Each forearm of a parallel robot ends in a pivot between two aluminium cheeks. This pin is the pivot's axle.

- The cheeks' inner faces are 48 mm apart. Each has a 17 mm seat, 4 mm deep, and on the same axis a countersunk M6 clearance hole from outside.
- Between the cheeks sit two angular contact bearings of 17 mm bore, 12 mm wide each, side by side in the middle, with a 12 mm sleeve at each end. Drawing the cheeks together must clamp this 48 mm stack, because that sets the bearings' preload.
- Worst load: 4.7 kN on each bearing, in a hard stop.
- The bearings are replaced in service, and the pin is used again.
- The cell is wiped down.
- Needed: 120 a year.

The clamping rule sets the length. Two full seats would give 48 + 2 × 4 = 56 mm. I make the pin 55.4, so it stays 0.3 mm clear of each seat's floor and the screws pull the cheeks onto the bearing stack, not onto the pin.

With 4.7 kN at each bearing's middle and supports about 51.7 mm apart, the bending moment is 4.7 × (25.85 − 6) = 93 N m. A 17 mm pin with a 5 mm bore has 479 mm³, so the stress is 195 MPa.

Strength is therefore easy. Hardness matters more, since rings are drawn off and on again. The pin is 420 stainless, turned oversize, tapped, hardened to 50 HRC and ground to 17 mm.

M6 threads 14 mm deep take a screw at each end. Their 5 mm core runs right through. Both ends have a 0.5 mm chamfer to enter the seats.

The part in CadQuery (millimetres):

```python
"""Wrist pin."""

import cadquery as cq

CORE = {3: 2.5, 4: 3.3, 5: 4.2, 6: 5, 8: 6.8, 10: 8.5, 12: 10.2}
LEAD = 0.5  # lead-in chamfer of seats and spigots
WRIST_BEARING = (17, 40, 12, 26)
CHEEK_GAP = 48
PIN_SEAT, WRIST_PIN_SHORT, WRIST_PIN_TAPPED = 4, 0.3, 14
PIN_END = PIN_SEAT - WRIST_PIN_SHORT  # how far a pin enters a cheek
WRIST_PIN_L = CHEEK_GAP + 2 * PIN_END

pin = (
    cq.Workplane("XY")
    .circle(WRIST_BEARING[0] / 2)
    .extrude(WRIST_PIN_L / 2, both=True)
    .edges("%CIRCLE")
    .chamfer(LEAD)
    .faces(">Z")
    .workplane()
    .cboreHole(CORE[6], 6, WRIST_PIN_TAPPED)
    .faces("<Z")
    .workplane()
    .hole(6, WRIST_PIN_TAPPED)
)

result = pin
```
